On a bomb disposal robot's head, this part secures the wrist shaft and carries the lamp out to one side. Distances run along the wrist's axis from the middle of the camera tube. A clamping block ends in a flat at 21, and the shaft's M20 x 1 thread stands out of it to 32. The part leaves the tube through a 43 mm hole. The lamp's spigot, 35.8 in diameter and 36 long, enters from a shoulder at 90; it carries an O-ring at 58 for a 36 mm bore, and a groove for an M3 lock screw at 64, so that the lamp can be tilted and then locked. The lamp's cable comes through the shaft. The closed head also needs an M3 port at 45 for purging with dry air. It works in rain; 20 are needed a year.

One turned piece can be both the shaft's nut and the lamp's socket, which saves a joint that would need sealing. It is a 6061 tube 69 mm long, from the block's flat at 21 to the lamp's shoulder at 90.

The inner end is a 9 mm thick wall with the M20 x 1 thread, so nine turns hold the shaft. The lamp tilts about this thread's own axis and could unscrew it, so the thread is fitted with thread lock. The cable passes through the shaft's bore into the tube. The outside is 42 mm, which clears the 43 mm hole by 0.5 mm all round. Rain could enter through that gap, so a bead of sealant closes it once the part is screwed home.

The 36 mm bore leaves a 3 mm wall, six turns for an M3 screw. The lock screw's hole lies outboard of the O-ring, so water that enters there stays outside the seal. But the O-ring must slide over that hole as the lamp goes in, and the sharp inner edge of a plain hole would cut it. So the hole has a 90 degree countersink from inside the bore, 4 mm wide, and its rim is polished round; that leaves the lock screw five turns. The purge port lies inboard of the O-ring and opens into the head; an M3 x 4 screw closes it after purging. Both bore and thread are cut on the lathe; only the two small holes are cross-drilled, and a back countersink, pulled outward, opens the lock screw's from inside.

The part in CadQuery (millimetres):

```python
"""Lamp arm. Screws on to the wrist's shaft as its nut, and takes the lamp's spigot.

z runs outward from the block's flat, which lies 21 from the middle of the camera tube.
"""

import cadquery as cq

SHAFT_D = 20
STUB_D = 42
STUB_END = 90
STUB_SCREW_X = 45
BLOCK_FLAT = 21
LAMP_LOCK_X = 64


length = STUB_END - BLOCK_FLAT
stub = (
    cq.Workplane("XY")
    .circle(STUB_D / 2)
    .extrude(length)
    .faces("<Z").edges().chamfer(0.5)
    .faces(">Z").edges().chamfer(1)
    .faces(">Z").workplane(origin=(0, 0, length))
    .cboreHole(SHAFT_D, 36, length - 9)
    .faces(">Z").edges(cq.selectors.RadiusNthSelector(0)).chamfer(0.5)
)

lamp_lock = cq.Workplane("XZ", origin=(0, -STUB_D / 2, LAMP_LOCK_X - BLOCK_FLAT)).circle(3 / 2).extrude(-5)
stub = stub.cut(lamp_lock)

# 4 wide at the bore, its rim polished round: the lamp's O-ring slides over it
rim = cq.Solid.makeCone(
    5 / 2, 2 / 2, 1.5,
    pnt=cq.Vector(0, -36 / 2 + 0.5, LAMP_LOCK_X - BLOCK_FLAT),
    dir=cq.Vector(0, -1, 0),
)
stub = stub.cut(cq.Workplane(obj=rim))

# the head is purged with dry air here
purge = cq.Workplane("YZ", origin=(STUB_D / 2, 0, STUB_SCREW_X - BLOCK_FLAT)).circle(3 / 2).extrude(-5)
stub = stub.cut(purge)

result = stub
```
